Floor plate of a benchtop machine; it carries the drive and the electrics. x from the middle, y from the case's front foot.

- Room: side plates 250 apart; crossbars at y 20.2 and 239.
- Side rails above: M3 threads at x ±120, y 40, 130, 220.
- Drive posts: M4 threads at x ±51, y 120 and 229; they must shift 0.7 each way.
- A 2.5 mm hex key must reach four M3 cap screws of the drive from below, at x ±13, y 134 and 160.
- Power supply: M3 threads at x −87, y 136.5 and 175.5.
- M3 screws from above: (66, 114), (108, 114), (66, 206), (108, 206), (−105, 213), (−67, 213), (−10, 112), (16, 124).
- Four rubber feet, 20 wide, 17 at the tip, M4.
- Air for 20 W enters at the front.
- Loads: 100 N down at y 77 through the posts; 10 N backward, 339 above the bench. Weight 52 N near y 147.
- It is earthed through the drive's posts, by metal contact. 100 a year.

Many threads and one flat shape point to thick sheet, laser-cut, then drilled and tapped in a jig. I take 5052-H32, 5 mm thick, which gives an M4 foot screw seven turns. It stays bare, because anodising would insulate what should be earthed.

With feet at y 34 and 224, the 100 N at y 77 puts 77 N on the front pair and 77 × 86 = 6,620 N·mm into the section at the front posts. Across some 238 mm of width that is 7 MPa.

The rear feet stand far back because of the backward push. It tips with 3.4 N·m; the weight holds with 52 N × 85 mm = 4.4 N·m.

Holes differ by job: 3.4 mm for rails and supply, 5.5 mm at the posts for 0.75 mm of shift each way, and 6 mm to pass the hex key, even with the drive shifted. Fourteen slots, 30 × 5 mm, admit air at y 62. The plate is 249.4 × 217.5 mm, so it drops in between its neighbours.

The model, in CadQuery:

```python
"""Base."""

import cadquery as cq

SIDES = (-1, 1)
CLEAR = {3: 3.4, 4: 4.5}  # clearance holes
CASE_W = 258
SIDE_T = 4
INNER_W = CASE_W - 2 * SIDE_T
SHEET_W = INNER_W - 0.6
RAIL = 10
RAIL_X = (INNER_W - RAIL) / 2
BASE_SCREW_Y = (40, 130, 220)
FEET = [(s * 104, y) for y in (34, 224) for s in SIDES]
BASE_T, BASE_FRONT, BASE_BACK, BASE_R = 5, 21, 238.5, 2
BASE_VENTS = [(x, 62) for x in range(-96, 61, 12)]  # air comes in at the front
VENT_L = 30
AXIS_Y = 147
POST_HOLE = 5.5  # lets the whole drive shift 0.75 each way
POSTS = [(s * 51, y) for y in (-27, 82) for s in SIDES]  # y from AXIS_Y, the drive's axis
CHAMBER_SCREWS = [(sx * 13, sy * 13) for sx in SIDES for sy in SIDES]
KEY_HOLE = 6  # under each of these screws, to pass the hex key
SUPPLY_AT = (-87, 156)
SUPPLY_HOLES = (-19.5, 19.5)
STRIP_AT = (-86, 213)
STRIP_SCREWS = (-19, 19)
BOARD_AT = (87, 160)
BOARD_HOLES = [(sx * 21, sy * 46) for sx in SIDES for sy in SIDES]
BASE_TIES = [(-10, 112, 90), (16, 124, -60)]
BASE_SCREWS = [(s * RAIL_X, y) for s in SIDES for y in BASE_SCREW_Y]
BASE_TAPS = [(4, *at) for at in FEET]
BASE_TAPS += [(3, BOARD_AT[0] + x, BOARD_AT[1] + y) for x, y in BOARD_HOLES]
BASE_TAPS += [(3, STRIP_AT[0] + x, STRIP_AT[1]) for x in STRIP_SCREWS]
BASE_TAPS += [(3, x, y) for x, y, _ in BASE_TIES]
BASE_HOLES = [(CLEAR[3], *at) for at in BASE_SCREWS]
BASE_HOLES += [(CLEAR[3], SUPPLY_AT[0], SUPPLY_AT[1] + y) for y in SUPPLY_HOLES]
BASE_HOLES += [(POST_HOLE, x, AXIS_Y + y) for x, y in POSTS]
BASE_HOLES += [(KEY_HOLE, x, AXIS_Y + y) for x, y in CHAMBER_SCREWS]

base = (
    cq.Workplane("XY", origin=(0, BASE_FRONT, 0))
    .box(SHEET_W, BASE_BACK - BASE_FRONT, BASE_T, centered=(True, False, False))
    .edges("|Z")
    .fillet(BASE_R)
    .faces(">Z")
    .workplane(origin=(0, 0, 0))
    .pushPoints(BASE_VENTS)
    .slot2D(VENT_L, BASE_T, 90)
    .cutThruAll()
)
for size, x, y in BASE_HOLES + BASE_TAPS:
    base = base.pushPoints([(x, y)]).hole(size)

result = base
```
